Design the toothed wheel that carries the outer edge of a robot's rubber track. A drum on the same axle carries the inner edge with 36 teeth, and both must run alike. One of the drum's tooth gaps is in line with its key, and the axle's keys are in line with each other.

Stations in mm outward from the inner ring of the hull's bearing:
- Axle 20 mm, key 6 × 6 × 14 centred at 12. The next bearing's inner ring is at 26. Touch both rings only within 25 mm diameter.
- The hull's wall ends at 1; a pulley begins at 24.
- Track: 10 mm pitch, inner face at radius 56.3, round teeth of radius 3 centred at radius 56.7, outer edge at 19.5.
- Guide rib on the track: 4 wide, centred at 8.5, reaching in to radius 50.8. It takes side loads up to 330 N.
- A guard disc, 3 thick, is fixed at 20 by six M3 screws at radius 48.5.
- Peak torque 15 N m; mud and grit.
- Yearly need: 80.

Equal running with the drum fixes 36 tooth gaps, one of them in line with the keyway, cut as round grooves of 3.2 mm radius. They leave 0.2 mm round each track tooth.

The wheel is turned from 6061 bar and milled on a stub, which is cut off last. The toothed rim is 17 mm wide and starts 2 mm clear of the hull's wall. A groove 5 mm wide, down to radius 50.5, guides the rib both ways with 0.5 mm each side.

Six spokes 3.5 mm wide leave large windows for low mass. The M3 threads for the guard disc sit where the spokes meet the rim, because the 6.5 mm corner radii give them metal there. The rim is only 1.5 mm thick under the guide groove, but 4.5 mm under the teeth.

The hub fills the 26 mm between the bearings and narrows to 25 mm at both ends. The key's straight 8 mm sees about 75 MPa at 15 N m.

The model, in CadQuery:

```python
"""Rim wheel. Its groove takes the track's side loads both ways.

The solid starts at z = 0 on the inner ring of the hull's bearing, and z points outward. Sizes that end in _W
are measured from the robot's middle, where that ring's face is at 142.
"""

import math
import cadquery as cq

TOOTH_PITCH, WHEEL_TEETH = 10, 36
PITCH_R = TOOTH_PITCH * WHEEL_TEETH / math.tau
WHEEL_R = 56.3
TOOTH_AT_R = 56.7
GROOVE_R = 3.2
GUIDE_GROOVE = 5
MAIN_GUIDE_W = 150.5
MAIN_GROOVE_R = 50.5
LARGE_BORE, LARGE_WIDTH, LARGE_LAND = 20, 9, 25
PITCH = {3: 0.5, 4: 0.7, 5: 0.8}
KEYWAY = {2: (1.2, 1), 4: (2.5, 1.8), 5: (3, 2.3), 6: (3.5, 2.8)}  # DIN 6885: depth in shaft and in hub
LEAD_IN = 0.5
SLIP = 0.03
PANEL_W = 133
CORNER_R = 6.5  # inside corners of milled pockets
HUB_D = 32
RIM_W, RIM_WIDTH, RIM_HUB_W = 145, 17, PANEL_W + LARGE_WIDTH
PIVOT_BEARING_W = 168
SPOKES = 6
SPOKE = 3.5
RIM_INSIDE_R = 49
FLANGE_T = 3
FLANGE_SCREW_R = 48.5
FLANGE_SCREW_D, FLANGE_SCREW_DEPTH = 3, 6
FLANGE_W = RIM_W + RIM_WIDTH
RIM_KEY_SIZE = 6
RIM_GROOVE_W = MAIN_GUIDE_W - GUIDE_GROOVE / 2


def plane_at(w):
    """A workplane across the axle, at a distance from the robot's middle."""
    return cq.Workplane("XY", origin=(0, 0, w - RIM_HUB_W))


# turned body
rim = plane_at(RIM_W).circle(WHEEL_R).extrude(RIM_WIDTH).edges("%CIRCLE").chamfer(LEAD_IN)
hub = plane_at(FLANGE_W).circle(HUB_D / 2).extrude(FLANGE_T).faces(">Z").edges().chamfer(LEAD_IN)
wheel = (
    plane_at(RIM_HUB_W)
    .circle(LARGE_LAND / 2)
    .extrude(PIVOT_BEARING_W - RIM_HUB_W)
    .union(rim)
    .union(hub)
    .faces(">Z")
    .workplane()
    .hole(LARGE_BORE + SLIP)
    .edges(cq.selectors.RadiusNthSelector(0))
    .chamfer(LEAD_IN)
)

# track grooves
track_grooves = plane_at(RIM_W).polarArray(TOOTH_AT_R, 0, 360, WHEEL_TEETH).circle(GROOVE_R).extrude(RIM_WIDTH)
wheel = wheel.cut(track_grooves)

# guide groove
guide_groove = plane_at(RIM_GROOVE_W).circle(PITCH_R).circle(MAIN_GROOVE_R).extrude(GUIDE_GROOVE)
wheel = wheel.cut(guide_groove)

# windows between the spokes
spokes = (
    plane_at(RIM_W)
    .polarArray(RIM_INSIDE_R / 2 + 5, 0, 360, SPOKES)
    .rect(RIM_INSIDE_R, SPOKE)
    .extrude(RIM_WIDTH)
)
windows = (
    plane_at(RIM_W)
    .circle(RIM_INSIDE_R)
    .circle(HUB_D / 2 + 1.5)
    .extrude(RIM_WIDTH)
    .cut(spokes)
    .edges("|Z")
    .fillet(CORNER_R)
)
wheel = wheel.cut(windows)

# keyway
keyway = cq.Workplane("XY").box(
    LARGE_BORE / 2 + KEYWAY[RIM_KEY_SIZE][1],
    RIM_KEY_SIZE,
    PIVOT_BEARING_W - RIM_HUB_W,
    centered=(False, True, False),
)
wheel = wheel.cut(keyway)

# flange screws: thread, then the tap drill's extra depth
pitch = PITCH[FLANGE_SCREW_D]
threads = (
    plane_at(FLANGE_W)
    .polarArray(FLANGE_SCREW_R, 0, 360, SPOKES)
    .circle(FLANGE_SCREW_D / 2)
    .extrude(-FLANGE_SCREW_DEPTH)
)
cores = (
    plane_at(FLANGE_W)
    .polarArray(FLANGE_SCREW_R, 0, 360, SPOKES)
    .circle((FLANGE_SCREW_D - pitch) / 2)
    .extrude(-(FLANGE_SCREW_DEPTH + 2 * pitch))
)
wheel = wheel.cut(threads).cut(cores)

result = wheel
```
